A school robot's controller takes its leads through single-pole sockets, which are soldered to its circuit board. We need 280,000 a year. Heights are from the board's upper face.

- Board: 1.6 mm thick, with plated holes of 1.7 mm. Sockets stand 7.5 mm apart.
- Lid: its outer face is at 9.4 mm, and the socket's mouth should be flush with it. The holes in the lid are 4.1 mm across, and the lid is lowered over all the sockets at once.
- Plug: a split pin 2.4 mm across and 5.5 mm long, whose two leaves bulge to 2.6 mm and press outward with 3.5 N each.
- Current: up to 1 A.
- Solder must not get into the bore, and pushing in a plug must not load the solder joint.

A round part with a bore and a tail, in this number, is bar work: free-cutting brass, turned, reamed and nickel plated so that contact and solder joint stay good.

The body is 9.4 mm long, from the board to the lid's face. At 3.4 mm across it has 0.35 mm of room all round in the lid's hole, and a 0.2 mm chamfer at the mouth helps 28 of them find their holes together. The bore is 2.5 mm, so the plug's leaves are squeezed by 0.1 mm and grip. It is 6.5 mm deep, 1 mm more than the pin.

The bore is blind, with about 2 mm of solid brass below the drill's point, so no solder can rise into it. The tail is 1.5 mm across and 2.6 mm long, and comes 1 mm through the board for soldering. The body's step round it stands on the board and takes the push of the plug.

The part in CadQuery (millimetres):

```python
"""Board socket. The origin is at the middle of its mouth, z up; the board's upper face is at z = -9.4."""

import cadquery as cq

LEAD_IN = 0.2
CONTACT_D = 2.5
SOCKET_D = 3.4
TAIL_D = 1.5
TAIL_LONG = 2.6
DRILL_POINT = 0.3  # of a drill's diameter, at 118 degrees
CONTROLLER_HIGH = 18
BOARD_Z = 7
BOARD_THICK = 1.6
BOARD_TOP = BOARD_Z + BOARD_THICK


def drilled(diameter, depth):
    """A blind hole that ends in the drill's point."""
    return (
        cq.Workplane("XZ")
        .polyline([(0, 0), (diameter / 2, 0), (diameter / 2, -depth), (0, -depth - DRILL_POINT * diameter)])
        .close()
        .revolve(360, (0, 0, 0), (0, 1, 0))
    )


BOARD_SOCKET_LONG, BOARD_SOCKET_DEEP = CONTROLLER_HIGH - BOARD_TOP, 6.5

socket = (
    cq.Workplane("XY")
    .circle(SOCKET_D / 2)
    .extrude(-BOARD_SOCKET_LONG)
    .faces(">Z")
    .edges()
    .chamfer(LEAD_IN)
    .faces("<Z")
    .workplane()
    .circle(TAIL_D / 2)
    .extrude(TAIL_LONG)  # soldered in the board
    .cut(drilled(CONTACT_D, BOARD_SOCKET_DEEP))
)

result = socket
```
